We need a carrier between a nose gimbal and its four rubber dampers on an inspection drone. It sits indoors, so to speak: under the top shell, dry, 800 a year.

All positions are (x, y) from the gimbal's pan axis, y rearward.
- Dampers: (±15.3, -12.2) and (±17.3, 32); each neck is 4 mm thick with a groove 2 mm high.
- Pan motor, below: 26.5 mm across, three M1.6 screws on a 7.5 mm radius, the first one straight ahead. Camera cables come up its hollow shaft in a 6 mm bush; its own 1.2 mm lead comes up at (-7, -4).
- Circuit board, above on 3 mm spacers: M2 screws at (±19.5, 15.5) and (±19.5, 38.5).
- Two fixed cameras at the same height: their flat backs run from (±21.9, -18.8) to (±30.5, -10.8).

The gimbal weighs about 0.21 kg and pulls with 5 N in a hard climb. Everything on the dampers sways by up to 2 mm.

The gimbal's centre lies 8.5 mm ahead of the pan axis, so the two front dampers carry nearly all of the 5 N, about 2.3 N each. Even so, strength hardly matters. The job is to hold many holes in one plane, so this is a flat plate, laser-cut from 2 mm aluminium 5052 to suit the dampers' grooves.

It is 47 mm wide and 59 long, just enough to reach round the dampers and the board's screws. The front corners are cut off at a slant. Left square, they would stand about 0.6 mm from the camera backs, and the plate sways by 2 mm. Cut back, they keep more than 3 mm.

The board's four holes are drilled and tapped M2 in the plate itself. 2 mm gives five turns of thread, enough for a light board, and saves nuts on the underside, which can't be reached once the gimbal hangs there. The motor's screws pass through 1.8 mm clearance holes from above.

A 24 x 20 mm window under the board takes out 2.5 g where nothing is fastened.

CAD program (CadQuery, mm):

```python
"""Damper plate, in the aircraft's own axes: the pan axis stands at x = 0, y = -119; x runs to the left, y rearward, and the plate's underside lies at z = 101.5."""

import math
import cadquery as cq

SIDES = (1, -1)  # left, right
CLEAR = {1.6: 1.8, 1.7: 2.0, 2: 2.4, 2.5: 2.9}  # clearance holes
LINER_Z = 94
LINER_T = 1.3
PAN_Y = -119
NOSE_MOTOR = dict(d=26.5, bell=25, base=2.5, plate=2, length=10, shaft=6, bore=4.4, bearing=(9, 2), screw=1.6, base_screws=7.5, bell_screws=5.8, count=3)  # pan and roll
NOSE_DAMPERS = [(15.3, -131.2), (17.3, -87)]  # the stiff front pair and the soft rear pair sag alike under the gimbal, whose centre lies at y = -127.5
NOSE_DAMPER = dict(body=9.4, height=6.2, wall=1.4, foot=6, neck=4, lip=0.9, low=LINER_T, high=2, tail=0)
HANGER = [(19, -135.5), (23.5, -128), (23.5, -76.5)]  # half of the damper plate
PAN_LEAD, PAN_LEAD_HOLE = (-7, PAN_Y - 4), 3  # the pan motor's lead comes up through it
HANGER_Z, HANGER_T = LINER_Z + LINER_T + NOSE_DAMPER["height"], NOSE_DAMPER["high"]  # the damper plate
GIMBAL_BOARD_Y = -92
GIMBAL_BOARD_SCREWS = [(19.5, 11.5), (19.5, -11.5)]
LOOM_BUSH = (6, 4.6, 8, 0.6)  # guards the looms at the damper plate's edge: outside, bore, flange and its thickness


def polar(radius, angle):
    return radius * math.cos(math.radians(angle)), radius * math.sin(math.radians(angle))


def both(half):
    """An outline that is symmetric about x = 0, from its +x half."""
    return [*half, *((-x, y) for x, y in reversed(half) if x)]


def mirrored(points):
    return [(side * x, y) for x, y in points for side in SIDES]


def motor_screws(motor):
    """The base screws of the pan motor, which hangs under the plate."""
    count = motor["count"]
    spots = [polar(motor["base_screws"], -90 + 360 * k / count) for k in range(count)]
    return [(x, PAN_Y + y) for x, y in spots]


def drills(points, diameter):
    return (
        cq.Workplane("XY", origin=(0, 0, HANGER_Z))
        .pushPoints(points)
        .circle(diameter / 2)
        .extrude(HANGER_T)
    )


window = (
    cq.Workplane("XY", origin=(0, -91, HANGER_Z))
    .rect(24, 20)
    .extrude(HANGER_T)
    .edges("|Z")
    .fillet(3)
)

plate = (
    cq.Workplane("XY", origin=(0, 0, HANGER_Z))
    .polyline(both(HANGER))
    .close()
    .extrude(HANGER_T)
    .edges("|Z")
    .fillet(3)
    .cut(window)
    .cut(drills(mirrored(NOSE_DAMPERS), NOSE_DAMPER["neck"]))
    .cut(drills([(0, PAN_Y)], LOOM_BUSH[0]))
    .cut(drills([PAN_LEAD], PAN_LEAD_HOLE))
    .cut(drills(motor_screws(NOSE_MOTOR), CLEAR[1.6]))
    .cut(drills([(x, y + GIMBAL_BOARD_Y) for x, y in mirrored(GIMBAL_BOARD_SCREWS)], 2))  # tapped M2
)

result = plate
```
